Please design the holder for an infrared distance sensor that looks out of the end of a classroom robot.

It mounts on a vertical metal face. Datum is the centre of a 14 mm hole there, with level slots for M3 screws reaching from 11 to 16 mm on both sides. The face extends 21 mm up and down.

The sensor's axis must be 44 mm above the datum. Its two ears have 3.2 mm holes 37 mm apart, level with the axis, and are 7.5 mm high. Its body is 29.5 × 13 mm. The lead's socket is under the body, and the lead must leave straight backward, 34 mm above the datum.

A switch panel begins 28 mm to one side. Students knock the sensor with up to 50 N, inward or outward. One per robot, 1,000 a year.

Mounting face and sensor ears are parallel, so a flat plate does the job and no bend is needed. Laser cutting suits a thousand a year; the plate is 3 mm 5052-H32, tumbled and anodised.

A 32 mm wide stem carries the two mounting holes, 24 mm apart. Above 36 mm it widens to a 50 mm head for the ears, which leaves 3 mm to the switch panel. The ear holes are 3.4 mm, to take up the sensor's tolerance. A 12 × 6 mm window centred 33 mm up lets the lead through to the back.

The stem repeats the 14 mm hole and the upper part of the ring round it, so the kit's holes behind stay usable. That makes the line through the screws the weakest: 32 − 14 − 2 × 3.2 = 11.6 mm of metal. An outward pull of 50 N at 44 mm gives 2,200 / 17.4 mm³ = 126 MPa, below the yield of about 190 MPa. Corners are rounded to 2 mm for hands.

CAD program (build123d, mm):

```python
"""Ranger bracket."""

import math
from build123d import *

CUT = Mode.SUBTRACT
WALL = 3
BIG_HOLE = 14
SMALL_HOLE = 3.2
RAY_FROM, RAY_TO = 11, 16
RAY_ANGLES = [45 * k for k in range(8)]
DOT_ANGLES = [22.5 + 45 * k for k in range(8)]
RAY_SCREW = 12
CORNER = 2
M3_CLEAR = 3.4
RANGER_RISE = 44
RANGER_SPAN = 37
RANGER_PLATE = [(-16, -10), (16, -10), (16, 36), (25, 36), (25, 53), (-25, 53), (-25, 36), (-16, 36)]
RANGER_WINDOW = (33, 12, 6)


def polar(radius, angle):
    return radius * math.cos(math.radians(angle)), radius * math.sin(math.radians(angle))


def rosette(rays=RAY_ANGLES, dots=DOT_ANGLES):
    """The system's hole pattern: a bearing hole, radial slots and screw holes."""
    with BuildSketch() as sketch:
        Circle(BIG_HOLE / 2)
        for angle in rays:
            SlotCenterPoint(polar((RAY_FROM + RAY_TO) / 2, angle), polar(RAY_TO, angle), SMALL_HOLE)
        with Locations([polar(RAY_TO, angle) for angle in dots]):
            Circle(SMALL_HOLE / 2)
    return sketch.sketch


def rounded(corners):
    """An outline through (x, y, radius) corners."""
    with BuildSketch() as sketch:
        Polygon([c[:2] for c in corners], align=None)
        for x, y, radius in corners:
            if radius:
                fillet(sketch.vertices().sort_by_distance((x, y, 0))[0], radius)
    return sketch.sketch


def stem_holes():
    """The upper half of a rosette and two screw holes, on a sensor bracket's stem."""
    pattern = rosette(RAY_ANGLES[1:4], DOT_ANGLES[1:3])
    with BuildSketch() as sketch:
        add(pattern)
        with GridLocations(2 * RAY_SCREW, 0, 2, 1):
            Circle(SMALL_HOLE / 2)
    return sketch.sketch


outline, holes = rounded([(*c, CORNER) for c in RANGER_PLATE]), stem_holes()
with BuildPart() as part:
    with BuildSketch():
        add(outline)
        add(holes, mode=CUT)
        with Locations((0, RANGER_WINDOW[0])):
            RectangleRounded(*RANGER_WINDOW[1:], CORNER, mode=CUT)
        with Locations((0, RANGER_RISE)), GridLocations(RANGER_SPAN, 0, 2, 1):
            Circle(M3_CLEAR / 2, mode=CUT)
    extrude(amount=WALL)

result = part.part
```
